The sloping tail of a mower's shell is a 1.2 mm steel panel that runs far beyond the walls under it. People lean on it, and it drums. It needs support from below. Distances run down the slope from the ridge where the tail begins.

- The tail panel ends at 405.
- The two side walls under it end at 217. Their inner faces stand 445 apart.
- A battery passes through an opening in the panel that ends at 280 and is 202 wide, in the middle. Nothing may narrow it.
- A hand pressing on the tail's end: 200 N.
- The support is seen and touched from behind, and gets wet.
- 300 a year.

The panel is free over its last 188 mm, so the load must be carried back to the walls. One U-shaped strip does it: a bar across the tail at 365, and two legs that run up the slope and lap the walls by about 58 mm for welding. The legs lie against the walls, well outside the battery's opening.

The strip is 3 mm S235, 20 mm high, and stands on edge under the panel, where it is stiffest. With 200 N shared by two legs, each sees 100 N × 188 mm = 18.8 N m at the wall's end. On a section of 3 × 20 that is 94 MPa, without counting the panel's help. One leg alone would see 188 MPa, still below yield.

Two right-angled bends make the U from one straight blank, with no corner welds. The bar is 445 mm over the legs, to fit between the walls. Its edges are brushed to 0.3 mm for the hand that grips the tail. Once welded to the walls and the panel, it is painted white with the shell, since bare S235 would rust in the wet.

The part in build123d (millimetres):

```python
"""Tail stay. z = 0 is the bar's rear face, 365 down the slope from the ridge; +z points up the slope, and x is square to the panel."""

import math
from build123d import *

LEFT, RIGHT = SIDES = (-1, 1)
EDGE_BREAK, NOTCH_L = 0.3, 15  # on cut edges that a hand meets, except in short notches
RAIL = 50
RAIL_Y = 252
RAIL_IN = RAIL_Y - RAIL / 2
SHELL_T = 1.2
TAB_T = 3
TAB_PLAY = 0.3
WALL_Y = RAIL_IN - TAB_T - TAB_PLAY
STAY_T = 3
STAY_H = 20
STAY_LEG = 200
UP = (Align.CENTER, Align.CENTER, Align.MIN)


def outline(plane, *corners):
    """A sketch through corners (x, y), or (x, y, radius) where it is rounded."""
    with BuildSketch(plane) as sketch:
        Polygon(*[corner[:2] for corner in corners], align=None)
        for x, y, radius in (corner for corner in corners if len(corner) == 3):
            fillet(sketch.vertices().sort_by_distance((x, y, 0))[0], radius)
    return sketch.sketch


def fold(plane, a, b, angle, t, radius):
    """Adds a bend to the sheet that lies on plane, leaving to the left of its edge a-b; positive folds up.
    Gives the plane of the flange: x along the edge from its middle, y away from the bend."""
    a, b = plane.from_local_coords(a), plane.from_local_coords(b)
    up, way = plane.z_dir, (b - a).normalized()
    hinge = Axis(a + up * (t + radius if angle > 0 else -radius), way if angle > 0 else -way)
    revolve(Face(Wire.make_polygon([a, b, b + up * t, a + up * t])), hinge, abs(angle))
    middle = hinge.position + ((a + b) / 2 - hinge.position).rotate(Axis((0, 0, 0), hinge.direction), abs(angle))
    return Plane(middle, x_dir=way, z_dir=up.rotate(Axis((0, 0, 0), hinge.direction), abs(angle)))


def flange(plane, a, b, angle, t, radius, height, corner=0):
    """A bend and the rectangular flange after it; gives the flange's plane."""
    face, half, rounded = fold(plane, a, b, angle, t, radius), math.dist(a, b) / 2, (corner,) if corner else ()
    extrude(outline(face, (-half, 0), (half, 0), (half, height, *rounded), (-half, height, *rounded)), amount=t)
    return face


def tail_stay_blank():
    """A strip on edge under the tail; its legs lap the side walls."""
    t, half = STAY_T, WALL_Y - SHELL_T - 2 * STAY_T
    with BuildPart() as stay:
        Box(STAY_H, 2 * half, t, align=UP)
        for s in SIDES:
            flange(Plane.XY, (-s * STAY_H / 2, s * half), (s * STAY_H / 2, s * half), 90, t, t, STAY_LEG)
    return stay.part


blank = tail_stay_blank()
t = STAY_T

cuts = blank.faces().filter_by(lambda face: math.isclose(face.area, t * (face.outer_wire().length / 2 - t), rel_tol=0.01))
burrs = []
for skin in blank.faces().filter_by(GeomType.PLANE) - cuts:
    plate = Solid.extrude(skin, skin.normal_at() * -t)
    rim = [edge for edge in skin.edges() if edge in cuts.edges() and edge.length > NOTCH_L and not edge.is_closed]
    burrs += (plate - plate.chamfer(EDGE_BREAK, None, rim)).solids() if rim else []
with BuildPart() as piece:
    add(blank)
    add(burrs, mode=Mode.SUBTRACT)

result = piece.part
```
